A belt pulley turns this shaft, which carries the code disc of a lathe spindle encoder at up to 6,000 rpm in coolant mist. Measured from the encoder's mounting face, the pulley (bore 15 H7, 20 mm long, 5 mm key) has its near face 5.5 mm in front; a DIN 471 circlip keeps it on, and hubs of 23 mm or more take an M5 end screw instead. The inner rings of two 15 mm bore bearings, with a spacer between them, fill the length from 1.5 mm in front to 24 mm behind, turn with the shaft, and are closed by another DIN 471 circlip. The disc's hub, bore 10 H7, seats 27.5 mm behind, and its two set screws press at 30.5 and 35 mm. Belt pull is 100 N at 17.5 mm in front, and thrust is 200 N either way. The yearly need is 6,000.

Bending at the front bearing's centre is 100 × 20.5 / (π × 15³/32) = 6 MPa, so strength is no issue. Stainless steel 303 resists the coolant and turns freely. The shaft is turned, milled, then ground on its fits.

A 17 mm collar, 4 mm long, separates pulley and front bearing and locates both. Behind it a 14.7 mm undercut lets the grinding wheel run out, so the bearing seats flat. The journal is 15.005 mm for a light press; the pulley end is 14.99 mm. Both circlip grooves are 14.3 x 1.1.

The keyway is open at the tip and 3 mm deep. The M5 thread is 10 mm deep. At the rear, a 9.98 mm stub with a square shoulder locates the hub. Its flat, 4.5 mm from the axis, gives both set screws a seat and keeps their marks clear of the hub's bore. Keyway and flat face the same way for milling.

The model, in CadQuery:

```python
"""Shaft."""

import cadquery as cq

EDGE = 0.5  # broken edges
BEARING_W = 9
FRONT_Z = -1.5
REAR_Z = 15
LIP_Z = REAR_Z + BEARING_W
JOURNAL_D = 15.005  # k5: the turning rings are pressed on, which takes 4 of their 11 to 25 microns of clearance
CLIP_T = 1
CLIP_GROOVE_D = 14.3
CLIP_GROOVE_W = 1.1
CLIP_Z = LIP_Z
CLIP_GROOVE_Z = CLIP_Z + CLIP_T - CLIP_GROOVE_W
SHAFT_D, TIP_Z, TIP_GROOVE_Z = 14.99, -28, -26.6
COLLAR_D, COLLAR_Z = 17, -5.5
UNDERCUT_D, UNDERCUT_W = 14.7, 1  # the wheel runs out here, and the bearing seats flat on the collar
KEYWAY_W, KEYWAY_DEPTH, KEYWAY_END = 4.97, 3, -7
END_THREAD, END_SINK = (5, 0.8, 10, 13), 6.2  # M5: size, pitch, tapped and drilled depth
STUB_D, STUB_Z, STUB_END, FLAT_R, FLAT_L = 9.98, 27.5, 37, 4.5, 8.5


def turned(profile):
    """The solid of a half section of (diameter, z) points."""
    return (
        cq.Workplane("XZ")
        .polyline([(d / 2, z) for d, z in profile])
        .close()
        .revolve(360, (0, 0, 0), (0, 1, 0))
    )


def tapped(d, pitch, depth, drilled):
    """The room of a blind tapped hole that runs down from z = 0."""
    core = d - pitch
    return turned([(0, 0), (d, 0), (d, -depth), (core, -depth), (core, -drilled), (0, -drilled - 0.3 * core)])


def groove(d, z):
    return [(d, z), (CLIP_GROOVE_D, z), (CLIP_GROOVE_D, z + CLIP_GROOVE_W), (d, z + CLIP_GROOVE_W)]


shaft = turned([(0, TIP_Z + END_SINK / 2), (END_SINK, TIP_Z), (SHAFT_D - 2 * EDGE, TIP_Z), (SHAFT_D, TIP_Z + EDGE),
                *groove(SHAFT_D, TIP_GROOVE_Z), (SHAFT_D, COLLAR_Z), (COLLAR_D - EDGE, COLLAR_Z), (COLLAR_D, COLLAR_Z + EDGE / 2),
                (COLLAR_D, FRONT_Z), (UNDERCUT_D, FRONT_Z), (UNDERCUT_D, FRONT_Z + UNDERCUT_W), (JOURNAL_D, FRONT_Z + UNDERCUT_W),
                *groove(JOURNAL_D, CLIP_GROOVE_Z), (JOURNAL_D, STUB_Z - EDGE),
                (JOURNAL_D - 2 * EDGE, STUB_Z), (STUB_D, STUB_Z), (STUB_D, STUB_END - EDGE),
                (STUB_D - 2 * EDGE, STUB_END), (0, STUB_END)])

end_thread = tapped(*END_THREAD).rotate((0, 0, 0), (1, 0, 0), 180).translate((0, 0, TIP_Z))

keyway = (
    cq.Workplane("YZ")
    .workplane(offset=SHAFT_D / 2 - KEYWAY_DEPTH)
    .center(0, TIP_Z)
    .slot2D(2 * (KEYWAY_END - TIP_Z), KEYWAY_W, 90)
    .extrude(KEYWAY_DEPTH)
)

flat = (
    cq.Workplane("XY", origin=(FLAT_R, 0, STUB_END - FLAT_L))
    .box(STUB_D, STUB_D, FLAT_L, centered=(False, True, False))
)

result = shaft.cut(end_thread).cut(keyway).cut(flat)
```
